- Closes a servo's gear box, carries the upper ends of its shafts and mounts it.
- Datum: servo base, middle of the case; x toward the output.
- Case: 40.5 x 20.2 mm, top at z = 24.3, sealed by a 0.7 mm cord. On it lies a deck plate, 37.9 x 17.6 x 1.2, to be held down.
- Bracket: face at z = 27.7, holes on 49.5 x 10, opening 41 x 20.5.
- Output, x = 10.2: bearing 13 x 3.5 from z = 35.8, then a 1 mm O-ring on a 6 mm shaft; 353 N.
- Bushes 4 x 2 from z = 35.8 at x = -0.3 (256 N) and -9.3 (93 N).
- Gears below z = 35.7: 16.5 across at x = 10.2, 15.6 at -0.3, 15 at -9.3.
- Stop finger: radius 5.5 to 8.2, ±12° wide, z = 33 to 35.5; halt it at ±97°, 329 N.
- Screws, 150 N each: four 2 mm tapping from below at (±17.5, ±7.25), to z = 31.3; two M1.6 from above at (3.85, ±8), with a film of sealant under their heads, as these holes open into the gear room.
- A name label on top. Splashes; 50,000 a year.

So many seats, bosses and lugs in one piece call for moulding. PA6-GF30 is stiff enough for the bearing and takes tapping screws directly. The mould parts at the ears' underside, with draft both ways.

The bearing's seat is 12.96 mm, a 0.04 mm press. Above it a 7.6 mm gland squeezes the O-ring by 20 %, from 1 mm to 0.8.

The roof under the label platform would be 2.9 mm thick. A vault thins it to 1.4 mm, or 1.2 under the label's recess. The centre bush, which takes 256 N, stays in solid plastic from wall to wall; the outer one, with about a third of that load, sits in a cross of ribs.

Pillars beside the M1.6 screws reach down to z = 25.5 and press on the deck, so these screws clamp through solid material. They are hollowed to clear the 15.6 mm gear by 0.3 mm.

Each stop lug joins the side wall and a screw boss, so it isn't a free-standing post. It still bears 100 MPa at full stall, which needs a test.

CAD program (CadQuery, mm):

```python
"""Top cover."""

import math
import cadquery as cq

LENGTH, WIDTH, CORNER_R = 40.5, 20.2, 1.2
UPPER_SEAM = 24.3
WALL = 1.2
DRAFT, SKIN_DRAFT, PLATFORM_DRAFT = 0.6, 1.2, 5
SHOULDER_Z, PLATFORM_Z = 36.9, 38.8
PLATFORM_R, RAMP_FOOT_X, RAMP_TOP_X = 9.1, -17.7, -16.1
BOSS_STEPS = ((7.5, 40.3), (5.3, 41.6))  # radius, top
EDGE_R, BLEND_R = 0.25, 0.3  # rounded edges; the edges and roots of the boss
FLOOR_R, GROOVE_R = 0.4, 0.15  # inside corners of the mouldings
BOW_X, BOW_R, BOW_WIDE, BOW_HIGH = -2.3, 3.4, 0.8, 0.3  # raised bow over the centre pin
LABEL_X = -9.6
LABEL_SIZE = (10.3, 15.4)
LABEL_R = 0.5
LABEL_RECESS = 0.2
EAR_Z, EAR_THICK, EAR_SPAN, EAR_WIDE = 27.7, 2.5, 55.2, 17.6
EAR_RIB_WIDE, EAR_RIB_HIGH, EAR_RIB_R = 1.6, 1.8, 16  # the rib's back is an arc
MOUNT_PITCH, MOUNT_HOLE, MOUNT_MOUTH = (49.5, 10), 4.3, 3.3  # standard servo bracket, 49.5 x 10
NEST_PLAY = 0.05
CASE_SCREW_PITCH = (35, 14.5)
CASE_SCREW_D = 2
CASE_SCREW_PILOT = 1.6
PILOT_TOP, PILOT_BOSS_R = 33.5, 1.85
TOP_SCREW_X, TOP_SCREW_Y, TOP_SCREW_SEAT, TOP_SCREW_SINK, NOTCH_R = 3.85, 8, 36.5, 3.2, 2.25
M16_HOLE = 1.8
M16_CLOSE = 1.7
TOP_SCREW_BOSS_R, PILLAR_WIDE, PILLAR_Y = 1.7, 4, 7.4  # the top screws clamp cover, deck and case through a pillar
GROOVE_DEEP = 0.53
GROOVE_WIDE = 0.85
GROOVE_LAND = 0.45
CORD_INSET, CORD_CORNER_R = GROOVE_LAND + GROOVE_WIDE / 2, 1.2
SHAFT_GLAND_D = 7.6
SHAFT_GLAND_TOP = 40.6
SHAFT_HOLE = 6.3

# gears: pitch diameters are module x teeth
FIRST_WHEEL_TIP_D = 15.6
SECOND_PINION_PITCH_D = 0.4 * 10
THIRD_WHEEL_PITCH_D, THIRD_PINION_PITCH_D = 0.4 * 35, 0.5 * 10
OUTPUT_WHEEL_PITCH_D = 0.5 * 32
OUTPUT_X = 10.2
CENTRE_X = OUTPUT_X - (OUTPUT_WHEEL_PITCH_D + THIRD_PINION_PITCH_D) / 2
MOTOR_X = CENTRE_X - (THIRD_WHEEL_PITCH_D + SECOND_PINION_PITCH_D) / 2
BREAK, WHEEL_ROOM = 0.15, 0.3  # edge break; gap between the first wheel's tips and the pillars
BUSH_LONG = 2
BUSH_SEAT_D = 3.96
BUSH_BOSS_R = 3.0
UPPER_BUSH_Z = 35.8
UPPER_BEARING = (6, 13, 3.5)
UPPER_BEARING_Z = 35.8
RING_FACE = 0.7
RING_RELIEF = 0.15
SEAT_PRESS = 0.04
STOP_ANGLE = 97
FINGER_HALF = 12
STOP_LUG_Z, STOP_LUG_SIZE = 33.3, (3.1, 2.6)  # each lug runs into the side wall
CEILING_Z, VAULT_Z, VAULT_Y, VAULT_X, CROSS_RIB = 35.9, 37.4, 7.7, (-15.5, -1.9), 1.6
DECK_TOP, DECK_INSET = UPPER_SEAM + WALL, GROOVE_LAND + GROOVE_WIDE
CASE_SCREWS = [(i * CASE_SCREW_PITCH[0] / 2, j * CASE_SCREW_PITCH[1] / 2) for i in (-1, 1) for j in (-1, 1)]
TOP_SCREWS = [(TOP_SCREW_X, j * TOP_SCREW_Y) for j in (1, -1)]


def up(z, x=0):
    """A workplane at height z that looks up."""
    return cq.Workplane("XY", origin=(x, 0, z))


def down(z, x=0):
    """A workplane at height z that looks down."""
    return cq.Workplane(cq.Plane(origin=(x, 0, z), xDir=(1, 0, 0), normal=(0, 0, -1)))


def rounded(length, width, radius):
    """A rectangle with round corners."""
    return cq.Sketch().rect(length, width).vertices().fillet(radius).reset()


def groove_outline(by):
    """An outline that runs parallel to the seam rings."""
    return rounded(LENGTH - 2 * by, WIDTH - 2 * by, CORD_CORNER_R + CORD_INSET - by)


def seat_hole(x, d, deep):
    """A flat-bottomed hole up into the ceiling, with a lead-in."""
    return (
        cq.Workplane("XZ", origin=(x, 0, CEILING_Z))
        .polyline([(0, 0), (d / 2 + BREAK, 0), (d / 2, 2 * BREAK), (d / 2, deep), (0, deep)])
        .close()
        .revolve(360, (0, 0, 0), (0, 1, 0))
    )


def sunk(sketch, z, deep, radius, draft=0):
    """What a pocket takes out: a sketch drawn up from height z, with a rounded floor."""
    return up(z).placeSketch(sketch).extrude(deep, taper=draft).faces(">Z").edges().fillet(radius)


def ears():
    """Both mounting ears with their ribs, and long holes that run out through the ends."""
    top, run_out = EAR_Z + EAR_THICK, EAR_SPAN / 2 - math.sqrt(MOUNT_HOLE ** 2 - MOUNT_MOUTH ** 2) / 2
    plate = (
        up(EAR_Z)
        .placeSketch(rounded(EAR_SPAN, EAR_WIDE, 0.9))
        .extrude(EAR_THICK, taper=SKIN_DRAFT)
        .faces(">Z").edges().fillet(EDGE_R)
    )
    holes = (
        up(EAR_Z)
        .rarray(run_out + MOUNT_PITCH[0] / 2, MOUNT_PITCH[1], 2, 2)
        .slot2D(run_out - MOUNT_PITCH[0] / 2 + MOUNT_HOLE, MOUNT_HOLE)
        .extrude(EAR_THICK)
    )
    tip, root = EAR_SPAN / 2 - 0.4, LENGTH / 2 - 0.3
    rib = (
        cq.Workplane("XZ")
        .moveTo(-tip, top)
        .radiusArc((-root, top + EAR_RIB_HIGH), EAR_RIB_R)
        .lineTo(root, top + EAR_RIB_HIGH)
        .radiusArc((tip, top), EAR_RIB_R)
        .close()
        .extrude(EAR_RIB_WIDE / 2, both=True)
    )
    return plate.cut(holes).union(rib)


def platform():
    """The raised field that carries the label: round about the output, a ramp at the motor end."""
    back = RAMP_FOOT_X - 1
    field = (
        up(SHOULDER_Z)
        .moveTo(back, -PLATFORM_R)
        .lineTo(OUTPUT_X, -PLATFORM_R)
        .threePointArc((OUTPUT_X + PLATFORM_R, 0), (OUTPUT_X, PLATFORM_R))
        .lineTo(back, PLATFORM_R)
        .close()
        .extrude(PLATFORM_Z - SHOULDER_Z, taper=PLATFORM_DRAFT)
    )
    run, rise = RAMP_TOP_X - RAMP_FOOT_X, PLATFORM_Z - SHOULDER_Z
    ramp = (
        cq.Workplane("XZ")
        .polyline([(RAMP_FOOT_X - run, SHOULDER_Z - rise), (RAMP_TOP_X + run, PLATFORM_Z + rise),
                   (RAMP_FOOT_X - run, PLATFORM_Z + rise)])
        .close()
        .extrude(WIDTH, both=True)
    )
    return (
        field.cut(ramp)
        .edges()
        .filter(lambda e: e.Center().z > SHOULDER_Z + 0.1
                and (e.Center().z > PLATFORM_Z - 0.1 or e.Center().x < RAMP_TOP_X))
        .fillet(EDGE_R)
    )


(step_r, step_z), (crown_r, crown_z) = BOSS_STEPS

# gear box, drafted both ways from the ears' underside
outline = rounded(LENGTH, WIDTH, CORNER_R)
cover = (
    up(EAR_Z)
    .placeSketch(outline)
    .extrude(SHOULDER_Z - EAR_Z, taper=SKIN_DRAFT)
    .faces(">Z").edges().fillet(0.15)
)
cover = cover.union(down(EAR_Z).placeSketch(outline).extrude(EAR_Z - UPPER_SEAM, taper=DRAFT))
cover = cover.union(ears()).union(platform())

# stepped boss round the output
foot_r = step_r + 0.2 + BLEND_R
steps = (
    cq.Sketch()
    .polygon([(0, SHOULDER_Z), (foot_r, SHOULDER_Z), (foot_r, PLATFORM_Z), (step_r + 0.1, PLATFORM_Z), (step_r, step_z),
              (crown_r + 0.1, step_z), (crown_r, crown_z), (0, crown_z), (0, SHOULDER_Z)])
    .vertices(cq.selectors.BoxSelector((crown_r - 0.1, SHOULDER_Z, -1), (step_r + 0.2, crown_z + 1, 1)))
    .fillet(BLEND_R)
    .reset()
)
cover = cover.union(
    cq.Workplane("XZ", origin=(OUTPUT_X, 0, 0)).placeSketch(steps).revolve(360, (0, 0, 0), (0, 1, 0))
)

# raised bow and label recess
bow_in, bow_end = BOW_R - BOW_WIDE, PLATFORM_R - 0.45
bow = (
    up(PLATFORM_Z, BOW_X)
    .moveTo(0, -bow_end)
    .lineTo(0, -BOW_R)
    .threePointArc((BOW_R, 0), (0, BOW_R))
    .lineTo(0, bow_end)
    .lineTo(-BOW_WIDE, bow_end)
    .lineTo(-BOW_WIDE, bow_in)
    .lineTo(0, bow_in)
    .threePointArc((bow_in, 0), (0, -bow_in))
    .lineTo(-BOW_WIDE, -bow_in)
    .lineTo(-BOW_WIDE, -bow_end)
    .close()
    .extrude(BOW_HIGH)
)
label = (
    down(PLATFORM_Z, LABEL_X)
    .placeSketch(rounded(LABEL_SIZE[0] + 0.4, LABEL_SIZE[1] + 0.4, LABEL_R))
    .extrude(LABEL_RECESS)
)
cover = cover.union(bow).cut(label)

# gear room, seal rebate and the vault under the platform
cover = cover.cut(sunk(groove_outline(DECK_INSET - NEST_PLAY), UPPER_SEAM, CEILING_Z - UPPER_SEAM, FLOOR_R, DRAFT))
cover = cover.cut(sunk(groove_outline(GROOVE_LAND), UPPER_SEAM, GROOVE_DEEP, GROOVE_R))
# the centre bush lies in solid plastic from wall to wall, the outer one in a cross of ribs
vault_long, vault_mid = VAULT_X[1] - VAULT_X[0], sum(VAULT_X) / 2
vault = (
    cq.Sketch()
    .push([(vault_mid, 0)])
    .rect(vault_long, 2 * VAULT_Y)
    .reset()
    .vertices()
    .fillet(1)
    .reset()
    .push([(vault_mid, 0)])
    .rect(vault_long, CROSS_RIB, mode="s")
    .reset()
    .push([(MOTOR_X, 0)])
    .rect(CROSS_RIB, 2 * VAULT_Y, mode="s")
    .reset()
    .push([(CENTRE_X, 0), (MOTOR_X, 0)])
    .circle(BUSH_BOSS_R, mode="s")
    .reset()
)
cover = cover.cut(sunk(vault, CEILING_Z, VAULT_Z - CEILING_Z, FLOOR_R))

# corner bosses, and the two travel stops beside the top screws' bosses
cover = cover.union(
    down(CEILING_Z)
    .pushPoints([(x + math.copysign(0.3, x), y + math.copysign(0.3, y)) for x, y in CASE_SCREWS])
    .placeSketch(rounded(2 * PILOT_BOSS_R + 0.6, 2 * PILOT_BOSS_R + 0.6, PILOT_BOSS_R))
    .extrude(CEILING_Z - DECK_TOP, taper=DRAFT)
)
stop = (
    cq.Workplane("XY")
    .box(*STOP_LUG_SIZE, CEILING_Z - STOP_LUG_Z, centered=False)
    .translate((UPPER_BEARING[1] / 2 + BREAK + 0.05, 0, STOP_LUG_Z))
    .rotate((0, 0, 0), (0, 0, 1), STOP_ANGLE + FINGER_HALF)
    .translate((OUTPUT_X, 0, 0))
    .union(up(STOP_LUG_Z).moveTo(TOP_SCREW_X, TOP_SCREW_Y).circle(TOP_SCREW_BOSS_R).extrude(CEILING_Z - STOP_LUG_Z))
)
cover = cover.union(stop).union(stop.mirror("XZ"))

# pillars on both sides of each top screw hold the deck down, clear of the first wheel
pillars = (
    cq.Sketch()
    .push([(0, PILLAR_Y + 1), (0, -PILLAR_Y - 1)])
    .rect(PILLAR_WIDE, 2)
    .reset()
    .push([(CENTRE_X - TOP_SCREW_X, 0)])
    .circle(FIRST_WHEEL_TIP_D / 2 + WHEEL_ROOM, mode="s")
    .reset()
)
cover = cover.union(down(CEILING_Z, TOP_SCREW_X).placeSketch(pillars).extrude(CEILING_Z - DECK_TOP, taper=DRAFT))

# seats of bearing, shaft ring and bushes
seat, gland, hole, top = (UPPER_BEARING[1] - SEAT_PRESS) / 2, SHAFT_GLAND_D / 2, SHAFT_HOLE / 2, UPPER_BEARING_Z + UPPER_BEARING[2]
cover = cover.cut(
    cq.Workplane("XZ", origin=(OUTPUT_X, 0, 0))
    .polyline([(0, CEILING_Z), (seat + BREAK, CEILING_Z), (seat, CEILING_Z + 0.3), (seat, top), (seat - RING_FACE, top),
               (seat - RING_FACE, top + RING_RELIEF), (gland + RING_RELIEF, top + RING_RELIEF), (gland, top + 2 * RING_RELIEF),
               (gland, SHAFT_GLAND_TOP), (hole, SHAFT_GLAND_TOP), (hole, crown_z), (0, crown_z)])
    .close()
    .revolve(360, (0, 0, 0), (0, 1, 0))
)
for x in (CENTRE_X, MOTOR_X):
    cover = cover.cut(seat_hole(x, BUSH_SEAT_D, UPPER_BUSH_Z + BUSH_LONG - CEILING_Z))

# screw holes, and the notches that let the top screws' heads down
for x, y in CASE_SCREWS:
    foot = cq.Vector(x, y, DECK_TOP)
    cover = cover.cut(cq.Workplane(obj=cq.Solid.makeCone(
        CASE_SCREW_PILOT / 2 + 0.04, CASE_SCREW_PILOT / 2 - 0.04, PILOT_TOP - DECK_TOP, foot)))
    cover = cover.cut(cq.Workplane(obj=cq.Solid.makeCone(CASE_SCREW_D / 2 + 0.05, CASE_SCREW_PILOT / 2, 0.5, foot)))
cover = cover.cut(
    up(SHOULDER_Z)
    .pushPoints([(x, y + math.copysign(1, y)) for x, y in TOP_SCREWS])
    .slot2D(2 + 2 * NOTCH_R, 2 * NOTCH_R, 90)
    .extrude(PLATFORM_Z - SHOULDER_Z)
)
cover = (
    cover.copyWorkplane(up(SHOULDER_Z))
    .pushPoints(TOP_SCREWS)
    .cboreHole(M16_CLOSE, TOP_SCREW_SINK, SHOULDER_Z - TOP_SCREW_SEAT, SHOULDER_Z - STOP_LUG_Z)
)
cover = cover.cut(
    down(STOP_LUG_Z)
    .pushPoints([(x, y - math.copysign(0.5, y)) for x, y in TOP_SCREWS])
    .slot2D(1 + M16_HOLE, M16_HOLE, 90)
    .extrude(STOP_LUG_Z - UPPER_SEAM, taper=-DRAFT / 2)
)

result = cover
```
